- Holds the idler of a toothed belt and slides to tension it.
- 900 a year, three in each machine.
- Datum: the idler's axis and the trough floor on which the part lies, in mm.
- Idler: 23 over its flanges, on a 5 mm pin. With bearings and shims the stack is 20 high, from 3 above the floor.
- Belt's middle: 13 above the floor, or 10.5 with a narrow belt.
- Two M4 threads in the floor lock it, 22 behind the axis and 13.5 to each side.
- An M4 jack screw pulls it from behind, 13 above the floor. Adjustment: 2.5 each way.
- It goes in from above through an opening 40 wide. The end wall is 34 behind the axis, and a carriage passes 35 above the floor.
- The belt pulls up to 400 N, when the motor stalls against an end stop.

The jack screw should pull in line with the belt, or the fork tips. Its thread is therefore 13 mm above the floor, level with the wide belt's middle, and runs through 16 mm of solid root.

I mill it from 6061-T6 bar, 27 mm high, which leaves 8 mm under the carriage. The gap is 20.2 mm, so the idler's stack floats by 0.2 mm. The lower arm is only 3 mm thick because the stack starts that low; at the pin's hole 200 N over 33 mm² is about 6 MPa. The pin's hole is reamed tight before the gap is cut, so both arms line up.

A foot 39 mm wide passes the 40 mm opening and has two slots of 9.5 x 4.5 mm for the lock screws, which gives the adjustment. The nose is 16 mm wide and round. The tail ends 30 mm behind the axis, clear of the end wall. Tumbling breaks the edges before anodising.

The part in build123d (millimetres):

```python
"""Tension fork. The idler's axis is Z, the tail points to -X, and the trough floor lies at z = -35."""

import math
from build123d import *

WEB = 6
MOTOR_W = -41
FLOOR_TOP = MOTOR_W + WEB
PIN_D = 5
FORK_TAIL, FORK_ROOT, FORK_W, FORK_BAR, FORK_EAR, FORK_TOP = 30, 14, 16, 39, 10, -8
FORK_GAP, LOCK_U, LOCK_V, LOCK_SLOT, JACK_W = (-32, -11.8), 22, 13.5, 9.5, -22  # the idler floats by 0.2
PITCH = {3: 0.5, 4: 0.7, 5: 0.8, 6: 1, 8: 1, 10: 1.5, 12: 1, 16: 1}
CLEARANCE = {3: 3.4, 4: 4.5, 5: 5.5, 6: 6.6, 10: 11}
LEAD_IN = 0.4
POINT = math.tan(math.radians(20))
PIN_TIGHT = -0.04
CUT = Mode.SUBTRACT
SIDES = (1, -1)


def facing(way, points):
    """Places at the points, with z along way."""
    return [Plane(p, (0, 1, 0) if abs(way[0]) > 0.5 else (1, 0, 0), way).location for p in points]


def within(frame, places):
    return [frame * p for p in places]


def raised(places, by):
    return [p * Pos(0, 0, by) for p in places]


JACK_HOLE = facing((-1, 0, 0), [(0, 0, JACK_W)])
LOCK_HOLES = [Pos(-LOCK_U, k * LOCK_V, FLOOR_TOP) for k in SIDES]


def turned(profile):
    """A round solid from its (radius, z) outline."""
    return Solid.revolve(Face(Wire.make_polygon([(r, 0, z) for r, z in profile])), 360, Axis.Z)


def sunk(places, profile):
    with Locations(*places):
        add(turned(profile), mode=CUT)


def drilled(places, d, depth, blind=False):
    sunk(places, [(0, 0), (d / 2, 0), (d / 2, -depth), (0, -depth - blind * d / 2 * POINT)])


def tapped(places, size, depth, blind=False):
    """Threads lie at the major diameter; a blind one is drilled two pitches deeper."""
    if not blind:
        return drilled(places, size, depth)
    core, deep = (size - PITCH[size]) / 2, depth + 2 * PITCH[size]
    sunk(places, [(0, 0), (size / 2, 0), (size / 2, -depth), (core, -depth), (core, -deep), (0, -deep - core * POINT)])


def reamed(places, d, depth, blind=False):
    """An H7 hole with a lead-in; a blind one is drilled a little deeper."""
    r, pilot = d / 2, round(d - 0.2, 1) / 2
    end = [(pilot, -depth), (pilot, -depth - 0.6), (0, -depth - 0.6 - pilot * POINT)] if blind else [(0, -depth)]
    sunk(places, [(0, 0), (r + LEAD_IN, 0), (r, -LEAD_IN), (r, -depth), *end])


def window(places, w, h, r, depth):
    """A rectangle with round corners, or a slot, cut down from each place."""
    with Locations(*places):
        add(Solid.extrude(rounded(w, h, r).face(), (0, 0, -depth)), mode=CUT)


def rounded(w, h, r):
    with BuildSketch(mode=Mode.PRIVATE) as s:
        if 2 * r < min(w, h):
            RectangleRounded(w, h, r)
        else:
            SlotOverall(max(w, h), min(w, h), rotation=90 * (h > w))
    return s.sketch


def span(x0, x1, y0, y1, mode=Mode.ADD):
    with Locations(((x0 + x1) / 2, (y0 + y1) / 2)):
        Rectangle(abs(x1 - x0), abs(y1 - y0), mode=mode)


def block(x0, x1, y0, y1, z0, z1, mode=Mode.ADD):
    with Locations(((x0 + x1) / 2, (y0 + y1) / 2, (z0 + z1) / 2)):
        Box(abs(x1 - x0), abs(y1 - y0), abs(z1 - z0), mode=mode)


with BuildPart() as p:
    with BuildSketch(Plane.XY.offset(FLOOR_TOP)):
        span(-FORK_TAIL, 0, -FORK_W / 2, FORK_W / 2)
        Circle(FORK_W / 2)
    extrude(amount=FORK_TOP - FLOOR_TOP)
    with BuildSketch(Plane.XY.offset(FLOOR_TOP)) as s:
        span(-FORK_TAIL, -FORK_ROOT, -FORK_BAR / 2, FORK_BAR / 2)
        span(-FORK_TAIL, 0, -FORK_W / 2, FORK_W / 2)
        fillet([v for v in s.vertices() if abs(v.X + FORK_ROOT) < 0.01 and abs(v.Y) < FORK_W], 4.5)
    extrude(amount=FORK_EAR)
    block(-FORK_ROOT, FORK_W, -FORK_W, FORK_W, *FORK_GAP, CUT)
    window(raised(LOCK_HOLES, FORK_EAR), LOCK_SLOT, CLEARANCE[4], CLEARANCE[4] / 2, FORK_EAR)
    reamed([Pos(0, 0, FORK_TOP)], PIN_D + PIN_TIGHT, FORK_TOP - FLOOR_TOP)
    tapped(within(Pos(-FORK_TAIL, 0, 0), JACK_HOLE), 4, FORK_TAIL - FORK_ROOT)

result = p.part
```
